Design the upper half of a two-stick remote's case. Axes: x from the centre, y toward the user, z up from the table.

The lower half meets it at z 16, on an outline 152.6 mm wide running from y -40 to 38, with corners at (±56, -40), (±75, -30.5), (±76.3, 25) and (±62.5, 38), rounded to 3, 3, 6 and 12 mm. Four 1.7 x 6 mm tapping screws come up at (±22, -34) and (±58, 28), with their heads seated at z 14; the lower half's screw wells meet your part at z 15.2.

What shows through:
- Stick domes of 12.7 mm radius about pivots at (±57.2, 0, 27.4), tilting 20°.
- Hexagonal keys, 9.8 mm across corners, at (±27, 4.9), (±32.4, -12.6), (±64, -24), and a 12.8 mm round key at (0, 4.9). Flanges: at least 1 mm beyond the key all round, tops at z 31; key tops: z 37.2.
- Three lamps at y -26.6, 9.3 mm apart.
- Two shoulder keys, 11.6 x 9.2 mm, through the far wall at x ±47.3, z 24.6. Under each, a sill on the lower half fills the wall from x 42.7 to 53.8, up to z 19.8.

A phone clamp slides out below: its 7 mm jaws pass the far wall at x ±35.2, up to z 19, and its tabs, at x ±40 and z 10.4 to 13.9, must stop at y -32.2. A detent spring stands in the lower half on each side of the clamp, its back at x ±42.3, from y -34 to -17, its top at z 10.4; your part must keep it down. The keys must not fall out. 100,000 a year.

The face retains any key or dome that comes off its switch or stick, as well as covering them, so its inside matters more than its outside. I mould it in ABS with 1.6 mm walls, and put the top at z 36 so that the keys stand at least 1.2 mm proud.

Each stick gets a sunken bezel. Its opening is 11.9 mm in radius at z 32.6, where the dome measures 11.6 mm, so the dome turns with 0.3 mm of air.

Every top key runs in a collar with 0.35 mm of clearance, or about 0.3 mm at the flats of the hexagons. The collars end at z 31.4, 0.4 mm above the flanges, and so keep the keys in.

Posts of 3.8 mm take the four screws. A rib on each side hangs down to z 10.6, stops the clamp's tab and keeps the detent spring down. The notches for shoulder keys and jaws are open toward the seam, so the core forms them without a slide.

CAD program (build123d, mm):

```python
"""Remote face."""

import math
from functools import cache
from build123d import *

WALL = 1.2
RIB = 1.1
DRAFT, SHUT_OFF = 1, 3
PLAY = 0.1
SMALL, LARGE = 1.4, 1.7  # tapping screws
PILOT = {SMALL: 1.1, LARGE: 1.35}
BOSS = {SMALL: 3.2, LARGE: 3.8}
LEAF_T = 0.25
LEAF_W = 5
LEAF_R = 1
LEAF_ANGLE = 40
LEAF_FLANK = 1.2
REMOTE = [(56, -40, 3), (75, -30.5, 3), (76.3, 25, 6), (62.5, 38, 12)]
REMOTE_SEAM = 16
REMOTE_FACE = 36
REMOTE_WALL = 1.6
REMOTE_ROUND = 0.6
REMOTE_REAR_FACET = ((0, 24, REMOTE_FACE), (10, 24, REMOTE_FACE), (0, 37.5, 30))
REMOTE_SIDE_FACET = ((60.3, 24, REMOTE_FACE), (54, -39.5, REMOTE_FACE), (75, 0, 33))
REMOTE_CORNER_FACET = (REMOTE_SIDE_FACET[0], (76, 24, 33.2), (60.3, 37.5, 30))
REMOTE_SCREWS = [(22, -34), (58, 28)]
REMOTE_SEAT = 14
REMOTE_BOARD = (140, 52, 1.2)
REMOTE_BOARD_Z = 19.4
REMOTE_BOARD_TOP = REMOTE_BOARD_Z + REMOTE_BOARD[2]
STICK_X = 57.2
BEZEL_R = 15
BEZEL_HOLE = 11.9
BEZEL_Z = 32.8
HEX_KEYS = [(27, 4.9), (32.4, -12.6), (64, -24)]
HEX_R = 4.9
POWER_KEY = (0, 4.9)
POWER_R = 6.4
KEYS_FLANGE = 31
KEYS_GAP = 0.35
KEYS_COLLAR = KEYS_FLANGE + 0.4
REMOTE_LAMPS, REMOTE_LAMP_Y, REMOTE_LAMP_PITCH, REMOTE_LAMP_D = 3, -26.6, 9.3, 2.6
SHOULDER_X = 47.3
SHOULDER_KEY = (11.6, 9.2)
SIDE_SWITCH_AXIS = 4
HOLDER_Z = (4.6, 9.1)
SLIDE_PLAY = 0.2
HOLDER_LEG = (31.4, 39.4, 29.2)
SLIDE_WALLS = (1.4, 1.8)
JAW_X, JAW_PAD = 35.2, (7, 8.4, 1, 3.4)  # wide, high, thick at the foot and at the lip
KEEPER_Y = -32.2
SLIDE_LEAF_Y, SLIDE_NOTCH, SLIDE_PRELOAD = -25.5, 0.4, 0.25  # the slide's detents, which hold it in and out with 12 N


def tan(degrees):
    return math.tan(math.radians(degrees))


def polar(r, degrees, x=0, y=0):
    return x + r * math.cos(math.radians(degrees)), y + r * math.sin(math.radians(degrees))


def both(half):
    """A whole outline from its right half, which is listed from the far edge (-y) toward the user."""
    return [*half, *((-c[0], *c[1:]) for c in reversed(half) if c[0])]


def pairs(*points):
    return [(side * p[0], *p[1:]) for p in points for side in (-1, 1)]


def oblong(x0, x1, y0, y1, r=0):
    (x0, x1), (y0, y1) = sorted((x0, x1)), sorted((y0, y1))
    return [(x0, y0, r), (x1, y0, r), (x1, y1, r), (x0, y1, r)]


def outline(corners, z=0, inset=0):
    """A closed wire through corners (x, y, radius), set in by inset."""
    spots = [Vector(c[0], c[1], z) for c in corners]
    hand = math.copysign(1, sum(a.cross(b).Z for a, b in zip(spots, spots[1:] + spots[:1])))
    runs = []
    for k, corner in enumerate(corners):
        come, go = (spots[k] - spots[k - 1]).normalized(), (spots[(k + 1) % len(spots)] - spots[k]).normalized()
        tip = spots[k] + Vector(0, 0, hand).cross(come + go) * (inset / (1 + come.dot(go)))
        if len(corner) > 2 and corner[2]:
            r, half = max(corner[2] - inset * hand * math.copysign(1, come.cross(go).Z), 0.2), math.acos(come.dot(go)) / 2
            runs.append((tip - come * r * math.tan(half), tip + (go - come).normalized() * r * (1 / math.cos(half) - 1), tip + go * r * math.tan(half)))
        else:
            runs.append((tip,))
    edges = []
    for run, after in zip(runs, runs[1:] + runs[:1]):
        if len(run) > 1:
            edges.append(Edge.make_three_point_arc(*run))
        edges.append(Edge.make_line(run[-1], after[0]))
    return Wire(edges)


def tiers(corners, *levels):
    """A ruled solid through the outline at each level (z, inset)."""
    return Solid.make_loft([outline(corners, z, inset) for z, inset in levels], ruled=True)


def prism(corners, z0, z1, lean=DRAFT, inset=0):
    """The outline at z0, narrowing toward z1."""
    return tiers(corners, (z0, inset), (z1, inset + abs(z1 - z0) * tan(lean)))


def peg(d, z0, z1, lean=DRAFT):
    """A round of diameter d at z0, narrowing toward z1."""
    seat = Plane((0, 0, z0), z_dir=(0, 0, z1 - z0), x_dir=(1, 0, 0))
    if not lean:
        return Solid.make_cylinder(d / 2, abs(z1 - z0), seat)
    return Solid.make_cone(d / 2, d / 2 - abs(z1 - z0) * tan(lean), abs(z1 - z0), seat)


def facet(points, inset=0, side=1):
    """The plane through three points, facing up and set in by inset."""
    a, b, c = (Vector(side * x, y, z) for x, y, z in points)
    normal = (b - a).cross(c - a).normalized()
    normal *= math.copysign(1, normal.Z)
    return Plane(a - normal * inset, z_dir=normal)


def under(solid, *planes):
    for plane in planes:
        solid = solid.split(plane, keep=Keep.BOTTOM)
    return solid


class Pad(BasePartObject):
    """A drafted extrusion: a wall, rib or pad, or a pocket when subtracted."""

    def __init__(self, corners, z0, z1, lean=DRAFT, inset=0, mode=Mode.ADD):
        super().__init__(prism(corners, z0, z1, lean, inset), mode=mode)


class Boss(BasePartObject):
    """A drafted round post."""

    def __init__(self, d, z0, z1, lean=DRAFT):
        super().__init__(peg(d, z0, z1, lean))


class Bore(BasePartObject):
    """A cored hole from its mouth at z0, with a lead-in."""

    def __init__(self, d, z0, z1, lean=0, lead=0, mode=Mode.SUBTRACT):
        way, foot = math.copysign(1, z1 - z0), d / 2 - abs(z1 - z0) * tan(lean)
        mouth = [(d / 2 + lead, z0), (d / 2, z0 + way * lead)] if lead else [(d / 2, z0)]
        super().__init__(turned([(0, z0), *mouth, (foot, z1), (0, z1)]), mode=mode)


def turned(profile):
    return Solid.revolve(Plane.XZ * Face(outline(profile)), 360, Axis.Z)


def each_side(*shapes):
    """The solids of the right side, with their mirror images."""
    return [copy for shape in shapes for solid in shape.solids() for copy in (solid, solid.mirror(Plane.YZ))]


def leaf_rise():
    return (2 * LEAF_R + LEAF_T) * (1 - math.cos(math.radians(LEAF_ANGLE))) + LEAF_FLANK * math.sin(math.radians(LEAF_ANGLE))


REMOTE_TOP_EDGE = REMOTE[0][1]
SIDE_SWITCH_Z = REMOTE_BOARD_TOP + SIDE_SWITCH_AXIS
SHOULDER_LOW, SHOULDER_TOP = (SIDE_SWITCH_Z + way * (SHOULDER_KEY[1] / 2 + 0.2) for way in (-1, 1))
JAW_TOP = REMOTE_BOARD_Z - 0.4
SLIDE_X = (HOLDER_LEG[0] - SLIDE_PLAY - SLIDE_WALLS[0], HOLDER_LEG[1] + SLIDE_PLAY + SLIDE_WALLS[1])
SLIDE_Z = (HOLDER_Z[0] - SLIDE_PLAY - WALL, HOLDER_Z[1] + SLIDE_PLAY + RIB)
SLIDE_LEAF = (SLIDE_X[1] - SLIDE_NOTCH - SLIDE_PRELOAD + leaf_rise() + LEAF_T, SLIDE_LEAF_Y, SLIDE_Z[1] - LEAF_W)  # the foot of the detent spring's back


def hexagon(r, corner=0.6):
    return [(*polar(r, 60 * k), corner) for k in range(6)]


@cache
def remote_face_skin(inset=0):
    facets = [facet(REMOTE_REAR_FACET, inset), *(facet(points, inset, side) for points in (REMOTE_SIDE_FACET, REMOTE_CORNER_FACET) for side in (-1, 1))]
    with BuildPart() as skin:
        add(under(prism(both(REMOTE), REMOTE_SEAM - bool(inset), REMOTE_FACE - inset, 1.5, inset), *facets))
        if not inset:
            walls = [edge for face in skin.faces() if abs(face.normal_at().Z) < 0.1 for edge in face.edges()]
            fillet([edge for edge in walls if edge.bounding_box().min.Z > REMOTE_SEAM + 1], REMOTE_ROUND)
    return skin.part


def face_notches():
    """For the shoulder keys, and for the clamp's jaws."""
    ways = ((SHOULDER_X, SHOULDER_KEY[0] / 2 + 0.2, SHOULDER_TOP), (JAW_X, JAW_PAD[0] / 2 + 0.3, JAW_TOP + 0.4))
    return each_side(*(prism(oblong(x - half, x + half, REMOTE_TOP_EDGE - 0.6, REMOTE_TOP_EDGE + 3), top, REMOTE_SEAM - 1, -SHUT_OFF) for x, half, top in ways))


with BuildPart() as fittings:  # inside
    with Locations(*pairs((STICK_X, 0))):
        add(turned([(0, BEZEL_Z - 1.2), (BEZEL_HOLE + 1.4, BEZEL_Z - 1.2), (BEZEL_R + 1.6, REMOTE_FACE), (0, REMOTE_FACE)]))
    with Locations(*pairs(*HEX_KEYS)):
        Pad(hexagon(HEX_R + KEYS_GAP + 1.3), KEYS_COLLAR, REMOTE_FACE, -DRAFT)
    with Locations(POWER_KEY):
        Boss(2 * (POWER_R + KEYS_GAP + 1.1), KEYS_COLLAR, REMOTE_FACE, -DRAFT)
    with Locations(*pairs(*REMOTE_SCREWS)):
        Boss(BOSS[LARGE], REMOTE_SEAT + WALL, REMOTE_FACE, -0.6)
        Bore(PILOT[LARGE], REMOTE_SEAT + WALL, REMOTE_SEAT + WALL + 8, lead=0.3)
    add(remote_face_skin(REMOTE_WALL / 2), mode=Mode.INTERSECT)
with BuildPart() as holes:
    with Locations(*pairs((STICK_X, 0))):
        add(turned([(0, BEZEL_Z - 2), (BEZEL_HOLE + 0.9, BEZEL_Z - 2), (BEZEL_HOLE, BEZEL_Z - 0.2), (BEZEL_HOLE + PLAY, BEZEL_Z + 0.4), (BEZEL_R, REMOTE_FACE), (0, REMOTE_FACE)]))
    with Locations(*pairs(*HEX_KEYS)):
        Pad(hexagon(HEX_R + KEYS_GAP), KEYS_COLLAR, REMOTE_FACE, -DRAFT)
    with Locations(POWER_KEY):
        Boss(2 * (POWER_R + KEYS_GAP), KEYS_COLLAR, REMOTE_FACE, -DRAFT)
    with Locations((0, REMOTE_LAMP_Y)), GridLocations(REMOTE_LAMP_PITCH, 0, REMOTE_LAMPS, 1):
        Boss(REMOTE_LAMP_D, REMOTE_FACE - 2, REMOTE_FACE, 0)
with BuildPart() as face:
    add(remote_face_skin())
    add([remote_face_skin(REMOTE_WALL), *face_notches()], mode=Mode.SUBTRACT)
    x, web = JAW_X + JAW_PAD[0] / 2 + 0.6, SLIDE_LEAF[0] + RIB  # the keeper stops the slide, and its web keeps the detent spring down
    keeper = [(x, REMOTE_TOP_EDGE + 1), (x + RIB, REMOTE_TOP_EDGE + 1), (x + RIB, KEEPER_Y - RIB), (web, KEEPER_Y - RIB), (web, KEEPER_Y), (x, KEEPER_Y)]
    add(each_side(prism(keeper, SLIDE_Z[1] + SLIDE_PLAY, REMOTE_FACE - REMOTE_WALL + 0.2, -0.6)))
    add(fittings.part)
    add(holes.part, mode=Mode.SUBTRACT)

result = face.part
```
